We need the line that feeds hydrazine from a satellite's tank to its manifold, at up to 24 bar. Take the manifold's mouth as datum, x the way it faces, z up. The tank's outlet mouth lies at x = 447.7, z = 390 mm and faces the same way. Both are titanium sockets, 6.4 mm bore and 8 mm deep, for quarter-inch pipe, and both joints are orbital welded; the weld head needs about 25 mm of straight pipe at the tank.

A heater strip 350 mm long must lie on the upright run. The wrapped tank is 606 mm across, about its outlet's axis. A structural wall stands at x = 530 mm at the tank's level, and further off lower down. Leaks cannot be repaired in orbit. Four a year.

Both mouths face the same way, so the pipe is a flat U with unequal legs. I bend it from one length of titanium grade 2 tube: it welds to the sockets, and there is no joint between them to leak.

The tube is 6.35 mm outside with a 0.7 mm wall. At 24 bar the hoop stress is 2.4 x 3.2 / 0.7 = 11 MPa, so pressure is no concern.

The upright run is 390 mm between leg centres. The heater takes 350 mm of it, which leaves 20 mm for each bend, and that is the bend radius. From the tank's mouth I keep 25 mm straight for the weld head, then turn. This puts the upright run at x = 493 mm, 34 mm clear of the wall. The long leg passes 390 mm below the tank's axis, well outside its wrapping. Each end goes 8 mm deep, to the bottom of its socket.

The model, in OpenSCAD:

```openscad
// Tank pipe. Here x is up, and z runs against the way the mouths face; the manifold's mouth lies at x = 560, z = -201.3.

$fn = 96;

SKIN = 1.9;
CORE = 25.4;
WALL = CORE + 2 * SKIN;
TANK_Z = 950;
TANK_R = 300;
TANK_SKIRT = 120;
TANK_OUT = -85;
BOSS_L = 24;
SOCKET_L = 8;
PIPE_D = 6.35;
PIPE_T = 0.7;
PIPE_BEND = 20;
PIPE_LEAD = 25;
FEED_Z = 560;
MANIFOLD = [76.2, 38.1, 38.1];
VALVE_L = 134;
eps = 0.01;

MANIFOLD_OUT = -WALL - VALVE_L - MANIFOLD[2] / 2;
POLE_OUT = TANK_OUT - 2 * TANK_SKIRT - TANK_R;
PIPE_TURN = POLE_OUT - BOSS_L - PIPE_LEAD - PIPE_BEND;
TANK_END = POLE_OUT - BOSS_L + SOCKET_L;
FEED_END = MANIFOLD_OUT - MANIFOLD[2] / 2 + SOCKET_L;

// A straight leg along z, from the bends up to its open end.
module leg(x, end, d) {
    low = PIPE_TURN + PIPE_BEND - eps;
    translate([x, 0, low])
        cylinder(d = d, h = end - low);
}

// A quarter bend about the centre x, turned about y.
module bend(x, turn, d) {
    translate([x, 0, PIPE_TURN + PIPE_BEND])
        rotate([90, turn, 0])
            rotate_extrude(angle = 90)
                translate([PIPE_BEND, 0])
                    circle(d = d);
}

// A solid rod along the pipe's line, longer by extra at both ends.
module rod(d, extra = 0) {
    leg(TANK_Z, TANK_END + extra, d);
    bend(TANK_Z - PIPE_BEND, 90, d);
    translate([FEED_Z + PIPE_BEND - eps, 0, PIPE_TURN])
        rotate([0, 90, 0])
            cylinder(d = d, h = TANK_Z - FEED_Z - 2 * PIPE_BEND + 2 * eps);
    bend(FEED_Z + PIPE_BEND, 180, d);
    leg(FEED_Z, FEED_END + extra, d);
}

difference() {
    rod(PIPE_D);
    rod(PIPE_D - 2 * PIPE_T, extra = 1);
}
```
